- Carries a swivel castor on two sprung guide pins at the front of a driverless truck, so the castor can give way on uneven floor.
- Datum: the castor's swivel axis and the top face of its plate.
- Castor plate: 100 x 85 mm, four M8 threads on 80 x 60, 10 deep.
- Guide pins: 20 mm in diameter, upright, 70 mm either side of the axis, with an M10 thread in the lower end.
- A spring of 44 mm outside diameter stands round each pin and presses on the shoe.
- Bush flanges round the pins, 24 mm above the datum face, end the upward travel. At least 10 mm of travel is needed.
- Load: up to 3.3 kN from the castor, taken by the two flanges at the end of travel. The wheel trails 35 mm off the swivel axis, and can swing to any side.
- 600 a year, indoors.

The castor bolts on below, and the pins and springs stand on top, all on flat faces, so the shoe is a plate: S355, 12 thick, laser cut with all its holes.

The 24 mm under the flanges has to hold both the shoe and its travel. A thickness of 12 leaves 12 of travel. The wheel's trail puts the load 35 off the middle: when it lies in line with the pins, one flange takes 3.3 kN x 105 / 140 = 2.475 kN. That makes 2.475 kN x 70 mm = 173 N m and 80 N/mm² on the 90 width, even without help from the castor's plate, and S355 yields only at about 355.

At 190 long, the shoe carries the springs to 3 mm past their outer edges. The castor's four holes are 9 mm, the pins' two are 11. The pins' screws come from below, where their heads sit 12 clear of the castor's plate.

CAD program (CadQuery, mm):

```python
"""Castor shoe."""

import cadquery as cq

SIDES = (-1, 1)
CLEAR = {3: 3.4, 4: 4.5, 5: 5.5, 6: 6.6, 8: 9, 10: 11, 12: 13.5}  # clearance holes
CASTOR_SCREWS = [(a * 40, b * 30) for a in SIDES for b in SIDES]
SHOE = (190, 90)
SHOE_T = 12
GUIDE_X = 70

shoe = (
    cq.Workplane("XY")
    .rect(*SHOE)
    .extrude(SHOE_T)
    .edges("|Z")
    .fillet(12)
)
shoe = (
    shoe.faces(">Z")
    .workplane(origin=(0, 0, SHOE_T))
    .pushPoints(CASTOR_SCREWS)
    .hole(CLEAR[8])
)
shoe = (
    shoe.faces(">Z")
    .workplane(origin=(0, 0, SHOE_T))
    .pushPoints([(s * GUIDE_X, 0) for s in SIDES])
    .hole(CLEAR[10])
)

result = shoe
```
